A carriage travels under a fixed steel cover strip, 26 mm wide and 0.1 mm thick, and this part lifts the strip ahead of it at up to 1.5 m/s. Its seat on the carriage is 12.6 mm wide, with a 3 mm hole through its 3.2 mm thick top; the hole's mouth is the datum. The carriage's bridge rises 4.9 mm inward from the hole. The strip has to be touched 3.4 mm inward and 6.1 mm up, where it slopes at 17°. The profile's top face lies 2.5 mm above the seat. The strip's recess in it is 27 mm wide and 0.7 mm deep, so its floor lies 1.8 mm above the seat, with a 14 mm slot in which the carriage runs. The strip presses with a few newtons, and drag must be low. The yearly need is 10,000.

PA6 slides on steel without marking it, and moulding gives the curved face with no further work. The face is a cylinder of 20 mm radius. It meets the strip on a single line, so the strip's own spring takes up tolerances. The mould parts along the ramp's edges, which keeps any parting line off the running face.

The ramp is 25 mm wide where it carries the strip. Its outer tip narrows to 12.6 mm, because there it dips into the slot. The shell is 1.5 mm thick and stands on two 1.3 mm cheeks and a post above the peg. Its back lies against the bridge, which keeps it from turning. The play is 0.3 mm at the back's height, since the cast bridge leans away by 1.5°.

A 3 mm long peg presses into the hole. Its core is 3.1 mm, and three ribs reach 3.4 mm, so it still grips if the core comes out slightly small.

CAD program (FreeCAD, mm):

```python
"""Deflector. The ramp that lifts the strip. Its origin lies on its peg's axis, at its seat; its back lies against the bridge."""

import FreeCAD as App
import Part
from FreeCAD import Vector
from math import cos, radians, sin, tan

PLASTIC_DRAFT = 1
LEAD_IN = 0.3
SIZE = 45
STRIP_Z = 44.3
SEAT_Z = 10
BLOCK_H = 13
SLIDE_Z = SEAT_Z + BLOCK_H
CAST_R = 1
NECK_W = 12.6
TOWER_H = 19.5
PEG_X, PEG_D, PEG_L = 20, 3, 3
LIFT_R, LIFT_ANGLE, LIFT_FLANK = 55, 17, 7
LIFT_SIN, LIFT_COS = sin(radians(LIFT_ANGLE)), cos(radians(LIFT_ANGLE))
LIFT_H = 2 * LIFT_R * (1 - LIFT_COS) + LIFT_FLANK * LIFT_SIN
RAMP_BACK_X, RAMP_WIDE_X, RAMP_TIP_X, RAMP_W, RAMP_T, CHEEK_T = 15.3, 20, 23.5, 25, 1.5, 1.3
RAMP_R, RAMP_TOUCH = 20, 0.5  # the ramp touches this far down the flank
RAMP_AXIS_X = (LIFT_R - RAMP_R) * LIFT_SIN + RAMP_TOUCH * LIFT_COS
RAMP_AXIS_Z = STRIP_Z + LIFT_H - LIFT_R + (LIFT_R - RAMP_R) * LIFT_COS - RAMP_TOUCH * LIFT_SIN
PEG_TIGHT, RIB_TIGHT, RIB_R, PEG_POINT = 0.1, 0.4, 0.25, 30  # the peg has three crush ribs; tight counts on the diameter


def slope(height, angle):
    return height * tan(radians(angle))


def ribbed_peg(length):
    """A pointed peg along +Z; its three ribs grip even where the moulding's scatter leaves its core loose."""
    tip = PEG_D / 2 - LEAD_IN
    core = Part.makeCylinder((PEG_D + PEG_TIGHT) / 2, length)
    rib_x = (PEG_D + RIB_TIGHT) / 2 - RIB_R
    ribs = [
        Part.makeCylinder(RIB_R, length, Vector(rib_x * cos(radians(a)), rib_x * sin(radians(a)), 0))
        for a in (60, 180, 300)
    ]
    point = Part.makeCone(tip + slope(length, PEG_POINT), tip, length)
    return core.multiFuse(ribs).removeSplitter().common(point)


def ramp_barrel(radius):
    """A cylinder about the ramp's axis, in the deflector's coordinates."""
    start = Vector(RAMP_AXIS_X - PEG_X, -SIZE, RAMP_AXIS_Z - SLIDE_Z - TOWER_H)
    return Part.makeCylinder(radius, 2 * SIZE, start, Vector(0, 1, 0))


def rectangle(x, y, z, length, width):
    """A rectangular wire centred on x, y."""
    dx, dy = length / 2, width / 2
    return Part.makePolygon([
        Vector(x - dx, y - dy, z),
        Vector(x + dx, y - dy, z),
        Vector(x + dx, y + dy, z),
        Vector(x - dx, y + dy, z),
        Vector(x - dx, y - dy, z),
    ])


outside, inside, peg = ramp_barrel(RAMP_R), ramp_barrel(RAMP_R - RAMP_T), ribbed_peg(PEG_L)
height = 2 * LIFT_H
spread = slope(height, PLASTIC_DRAFT)

back = RAMP_BACK_X - PEG_X
wide = Part.makeBox(RAMP_WIDE_X - RAMP_BACK_X, RAMP_W, height, Vector(back, -RAMP_W / 2, 0))
neck = Part.makeBox(RAMP_TIP_X - RAMP_BACK_X, NECK_W, height, Vector(back, -NECK_W / 2, 0))
deflector = wide.fuse(neck).removeSplitter()
deflector = deflector.makeFillet(CAST_R, [e for e in deflector.Edges if e.BoundBox.ZLength > LIFT_H])
deflector = deflector.cut(inside)

supports = []
cheek_x = (RAMP_BACK_X + RAMP_TIP_X) / 2 - PEG_X
cheek_l = RAMP_TIP_X - RAMP_BACK_X - CHEEK_T
for side in (-1, 1):
    cheek_y = side * (NECK_W / 2 - CHEEK_T)
    bottom = rectangle(cheek_x, cheek_y, 0, cheek_l, CHEEK_T)
    top = rectangle(cheek_x, cheek_y, height, cheek_l + 2 * spread, CHEEK_T + 2 * spread)
    supports.append(Part.makeLoft([bottom, top], True, True))
supports.append(Part.makeCone(PEG_D / 2 + RIB_R, PEG_D / 2 + RIB_R + spread, height))

deflector = deflector.multiFuse(supports).common(outside)
deflector = deflector.fuse(peg.rotated(Vector(0, 0, 0), Vector(1, 0, 0), 180))

result = deflector.removeSplitter()
Part.show(result)
```
